Partway up a tall flat-pack cabinet, one shelf is permanently fixed. It carries goods and also ties the two sides together, so that they cannot spread and drop the movable shelves.

Depths are from the front edge of the sides:
- sides 536 mm apart, with clearance holes for 4 mm screws at depths 99 and 291; the screws reach 28 mm into the shelf's ends
- door hinges reach back to depth 58
- back sheets at depth 320, joined at mid-width by a vertical strip 15 mm wide that stands 1.5 mm forward of them
- 6 kg spread over the shelf, often for years, with at most 3 mm of sag
- room for a basket 220 mm deep
- wipe-clean faces, indoor damp

Quantity: 30,000 a year.

Between the hinges at 58 mm and the back at 320 mm there is room for a shelf 250 mm deep, starting at 70 mm. That takes the basket and puts both screw lines 29 mm from an edge.

I make it from 12 mm MDF with melamine faces. Even if the ends are free to turn, 71 N including its own weight gives 5 x 71 x 536³/(384 x 3,000 x 36,000) = 1.3 mm of sag when new. Creep could triple that to about 4 mm, over the limit, unless the screwed ends hold it back; that needs a test. The ends have 3 mm pilots, 30 mm deep, for screws that reach 28 mm.

The joining strip would hold the shelf off the back sheets, so the rear edge has a routed notch 2 mm deep. Its flat floor is 16 mm wide, which leaves 0.5 mm on each side of the strip and in front of it. The ends of the notch are round, at 4 mm radius, as a cutter leaves them. The front is sawn 0.5 mm short for an edge band.

The part in CadQuery (millimetres):

```python
"""Fixed shelf. y counts from its own front edge, band included, 70 mm behind the front edge of the sides."""

import cadquery as cq

BOARD = 12
BAND = 0.5  # edge band on the front edge; SHELF_DEPTH includes it
DEPTH = 320
INNER_W = 536
SHELF_SCREW_INSET = 29
SHELF_DEPTH = 250
END_PILOT_D = 3
END_PILOT_DEPTH = 30
NOTCH_W, NOTCH_DEPTH, NOTCH_R = 16, 2, 4  # lets the joining strip past the shelf; the width is that of the flat floor
SHELF_FRONT = DEPTH - SHELF_DEPTH
SHELF_ROWS = (SHELF_FRONT + SHELF_SCREW_INSET, DEPTH - SHELF_SCREW_INSET)
FIXED_SHELF_HOLES = [y - SHELF_FRONT for y in SHELF_ROWS]


def end_holes(rows):
    """The holes in both ends of a cross panel."""
    points = [(y, -BOARD / 2) for y in rows]
    left = cq.Workplane("YZ").pushPoints(points).circle(END_PILOT_D / 2).extrude(END_PILOT_DEPTH)
    right = (
        cq.Workplane("YZ", origin=(INNER_W, 0, 0))
        .pushPoints(points)
        .circle(END_PILOT_D / 2)
        .extrude(-END_PILOT_DEPTH)
    )
    return left.add(right)


# a board lies flat, its upper face at z = 0
shelf = (
    cq.Workplane("XY")
    .box(INNER_W, SHELF_DEPTH - BAND, BOARD, centered=False)
    .translate((0, BAND, -BOARD))
)
notch = (
    cq.Workplane("XY")
    .center(INNER_W / 2, SHELF_DEPTH - NOTCH_DEPTH + NOTCH_R)
    .slot2D(NOTCH_W + 2 * NOTCH_R, 2 * NOTCH_R)
    .extrude(-BOARD)
)
shelf = shelf.cut(notch)
for hole in end_holes(FIXED_SHELF_HOLES).vals():
    shelf = shelf.cut(cq.Workplane(obj=hole))

result = shelf
```
